A laser scanner has to look out through a narrow slit in a mobile robot's base, and this part sets its height.

Heights are from the floor. The slit is open from 98 to 108 mm, and the scan plane should lie in its middle, at 103. The scanner scans 62 mm above its own foot. It weighs 250 g, has a 60 mm square foot, and two M4 threads 8 mm deep, 40 mm apart. Below is a 4 mm plate with its top at 26 mm and two 4.5 mm holes on the same 40 mm pitch. Screws come up from beneath.

The place is dry and indoors, with only driving shocks. Two per robot makes 100 a year.

The height follows from the scan plane: 103 - 62 - 26 = 15 mm. A solid block does this with two sawn faces and nothing to bend or adjust.

I saw it from 50 mm square 6061 bar. That stays inside the scanner's 60 mm foot and still leaves 2.7 mm of metal outside the holes. Two plain 4.5 mm holes, drilled in a jig 40 mm apart, let the same screws clamp plate, block and scanner together, so the block needs no threads. An M4 x 25 screw passes 4 + 15 = 19 mm and leaves 6 mm in the scanner's 8 mm thread.

CAD program (OpenSCAD, mm):

```openscad
// Lidar riser. z = 0 is its underside, on the plate's top, 26 above the floor.

$fn = 96;

CLEAR_4 = 4.5;
LIDAR_SCREWS = 40;
LIDAR_RISER = [50, 15];
eps = 0.5;

module riser_holes() {
    for (side = [1, -1])
        translate([side * LIDAR_SCREWS / 2, 0, -eps])
            cylinder(d = CLEAR_4, h = LIDAR_RISER[1] + 2 * eps);
}

module riser() {
    difference() {
        translate([-LIDAR_RISER[0] / 2, -LIDAR_RISER[0] / 2, 0])
            cube([LIDAR_RISER[0], LIDAR_RISER[0], LIDAR_RISER[1]]);
        riser_holes();
    }
}

riser();
```
